A soldering oven's lid is lifted by its cover: the operator pulls a handle in front, and a fork under the cover takes the lid along. Two cross ribs carry these forces to the cover's sides.

- Datum: the cover's lower rear edge at mid-width; y forward, z up, in mm.
- The sides stand 552 apart. Cover, sides and fork are 5052 aluminium.
- Rear rib: it meets the fork's front edge at y 471, x 0. The top sheet's underside is at z 112, and the lid's fittings reach z 82.
- Front rib: it backs the front sheet, whose inner face is at y 518, with 10 free behind. Two M6 handle screws pass at x ±100, z 55.
- If someone pulls up with 250 N while the lid is locked, the fork holds back 305 N at mid-width. Nothing may bend for good.
- 60 ribs a year.

The hard case is a pull on a locked lid: 305 N in the middle of a 552 mm span. That bends the rear rib with 305 x 552 / 4 = 42 N m.

The force is vertical, so I set a flat strip on edge. At 26 x 6 mm its section modulus is 676 mm³, and the stress is 62 MPa. Welding the fork on softens 5052 just there, to a yield of at least 65 MPa. A strip 20 mm high would see 105 MPa. The 26 mm also fit between the top sheet and the lid's fittings, with 4 mm to spare.

In front, the 6 mm thickness leaves 4 mm of the free depth. Two 6.6 mm holes, 200 mm apart, take the handle's screws, so the thin sheet is backed where they pull. The rear rib has the same holes but doesn't use them: at 100 mm from the middle it sees only 40 MPa. One shape thus serves both places.

The ribs are laser-cut from plate, welded in and painted with the cover.

CAD program (CadQuery, mm):

```python
"""Cover rib. From cheek to cheek, one at the fork and one behind the handle. A pull of 250 N on the locked lid gives 62 MPa.

Drawn lying flat, from the middle of the face that meets the fork or the front sheet: length along x, height along y, thickness along z.
"""

import cadquery as cq

SIDES = (-1, 1)
CLEAR = {3: 3.4, 4: 4.5, 5: 5.5, 6: 6.6, 8: 9, 10: 11, 20: 20.5}
COVER_W = 564
CHEEK_T = 6
HANDLE_SPAN = 200
RIB_H = 26


result = (
    cq.Workplane("XY")
    .box(COVER_W - 2 * CHEEK_T, RIB_H, CHEEK_T, centered=(True, True, False))
    .faces(">Z")
    .workplane(origin=(0, 0, 0))
    .pushPoints([(s * HANDLE_SPAN / 2, 0) for s in SIDES])
    .hole(CLEAR[6])
)
```
